- Cross member of a fixed bed that carries steel panels for welding.
- Fits between two upright side plates, 2,980 apart and 340 high, and ends flush with both their edges.
- Nine stand at about 705 pitch. Top plates, 10 thick, lie on them; the plates' joints fall on every second member.
- Feet of 135 x 160 stand under every second member, at its middle and both ends. The members between have no feet and hang on the side plates.
- Load: 2.1 t of panel and 1.3 t of top plates, spread over the bed; about 4.2 kN for each member.
- Welding hall, dry, with spatter.
- 108 a year.

At 108 a year this should be one saw cut. I take cold-formed S235 channel, 340 x 80 x 8, and cut it to 2,980 mm. The 340 depth matches the side plates, so the top plates and the feet meet flat flanges.

The worst member has no feet and spans the full width. With its own weight of 0.9 kN it carries 5.1 kN: 5.1 kN x 2.98 m / 8 = 1.9 kN m. With a section modulus of about 322 cm³, round corners allowed for, that is about 6 MPa, so strength doesn't set the size. The 80 mm flange does useful work as a landing: two top plates meet on it. The program draws the corners square, but cold forming rounds them to about 20 mm outside, which leaves some 60 mm flat. So the plate on the open side gets about 40 mm to rest on and be welded to, and the one on the web side about 20 mm, which is still enough for a 10 mm plate. An open channel also leaves its inside free for the welder, which a closed box would not. It has no holes.

The part in CadQuery (millimetres):

```python
"""Bed channel, lying on its web; in the bed the web stands upright and y is vertical. Corners are drawn square."""

import cadquery as cq

BED_W = 3000
BED_FRAME_H = 340
BED_T = 10
BED_CHANNEL_W, BED_CHANNEL_T = 80, 8

length = BED_W - 2 * BED_T

result = (
    cq.Workplane("XY")
    .rect(length, BED_FRAME_H)
    .extrude(BED_CHANNEL_W)
    .cut(
        cq.Workplane("XY", origin=(0, 0, BED_CHANNEL_T))
        .rect(length, BED_FRAME_H - 2 * BED_CHANNEL_T)
        .extrude(BED_CHANNEL_W - BED_CHANNEL_T)
    )
)
```
